- Holds the release for a satellite's folded antenna, and steadies the blade beside its tie.
- Datum: the tie's foot on a flat cover; x along the blade, z up.
- M2 threads below the cover at x ±6, y 0. The same screws hold a release board, x -8.5 to 11.5, 8.4 wide.
- Under that board hang two resistors, covering 3.6 (x) x 3 mm about the datum and 1.4 high, and solder joints at x 10.
- The blade, 1.5 thick, runs at y 9.5. Its lower edge is 12.6 high at x -7.5 and 12.9 at x -2.5.
- The tie pulls the blade toward the resistors with 5 N. At 40 g the blade adds 1.7 N sideways.
- Keep clear: a 5 mm grommet at (6.5, 7.5); a cover seam at x -11.5; a rail from y -5 outward, 6.5 high; a wall 16.5 above the cover.
- Vacuum. Four a year.

The release board and the blade's support need a fixed relation, so one milled piece of 7075 does both. All its cuts come from the top, in one set-up, and it is hard anodised. The 3 mm thick arm under the post reaches out to x -9, flush with the base's end. If it were only as wide as the post, it would meet the base at x -7.5, y 4.5 in a sharp inner corner, which an end mill cannot cut.

The base is 21 x 9 mm and 3 mm thick and carries the board as a bridge. A window of 6 x 6 mm gives the hanging resistors free space, so they touch only the line. At the lead's end the base is 1 mm lower, to clear the solder joints. Its edge at y 4.5 stays 0.5 mm off the grommet.

Beside the tie a post of 5 x 4.5 mm rises to 14.1 mm. Its notch is 1.7 mm wide and 1.5 mm deep, with the floor at 12.6 mm, where the tapered blade is lowest. The tie pulls at a slant, about 3.3 N of it sideways. With the launch load that makes 5 N at 10 mm above the base, or 3 MPa at the post's foot.

The model, in CadQuery:

```python
"""Pack tie holder. Carries the antenna's cutter board as a bridge, and the notched rest in which the folded blade lies. The origin is under the tie."""

import cadquery as cq

CORE_Y = 40
WEB = 2.5
COVER = 1
FACE_Y = CORE_Y + WEB + COVER
PACK_HOLDER_AT = (-111, -36.5)
PACK_HOLDER = (21, 9, 3)
ANTENNA_REST = (5, 4.5, 1.5)
ANTENNA_REST_X = -117.5
CUTTER_BOARD = (-8.5, 11.5, -4.2, 4.2)
CUTTER_LEAD_X = 10
GUIDES = [(-6, 0), (6, 0)]
ANTENNA_AT = (-161, -56.9, -27)
ANTENNA_T = 1.5
ANTENNA_EDGE = [(20, 2), (70, -0.8)]
CLEAR = {2: 2.2, 2.5: 2.7, 3: 3.4}
UP = (True, True, False)


def patch(x0, x1, y0, y1, z, height):
    """A block between its sides, standing on z."""
    return (
        cq.Workplane("XY", origin=((x0 + x1) / 2, (y0 + y1) / 2, z))
        .box(abs(x1 - x0), abs(y1 - y0), height, centered=UP)
    )


ANTENNA_TIE = (PACK_HOLDER_AT[0] - sum(CUTTER_BOARD[:2]) / 2, PACK_HOLDER_AT[1])

(w, h, t), (length, width, notch), middle = PACK_HOLDER, ANTENNA_REST, sum(CUTTER_BOARD[:2]) / 2
x, y = ANTENNA_REST_X - ANTENNA_TIE[0], ANTENNA_AT[2] - ANTENNA_TIE[1]
(s0, u0), (s1, u1) = ANTENNA_EDGE
floor = round(-ANTENNA_AT[1] - FACE_Y - u0 - (u1 - u0) * (ANTENNA_REST_X - length / 2 - ANTENNA_AT[0] - s0) / (s1 - s0), 1)

holder = (
    patch(middle - w / 2, middle + w / 2, -h / 2, h / 2, 0, t)
    .edges("|Z").fillet(1)
    .union(patch(middle - w / 2, x + length / 2, 0, y + width / 2, 0, t))  # flush with the base's end, so that no sharp inner corner is left
    .edges(cq.selectors.NearestToPointSelector((x + length / 2, h / 2, t / 2))).fillet(1.5)
    .cut(cq.Workplane("XY").rect(6, 6).extrude(t).edges("|Z").fillet(1.5))
    .cut(cq.Workplane("XY").pushPoints(GUIDES).circle(CLEAR[2] / 2).extrude(t))
    .cut(patch(CUTTER_LEAD_X - 1.5, w, -h, h, t - 1, 1))  # room for the lead's solder joints
    .union(cq.Workplane("XY", origin=(x, y, 0)).box(length, width, floor + notch, centered=UP))
    .cut(cq.Workplane("XY", origin=(x, y, floor)).box(length, ANTENNA_T + 0.2, notch, centered=UP))
)

result = holder
```
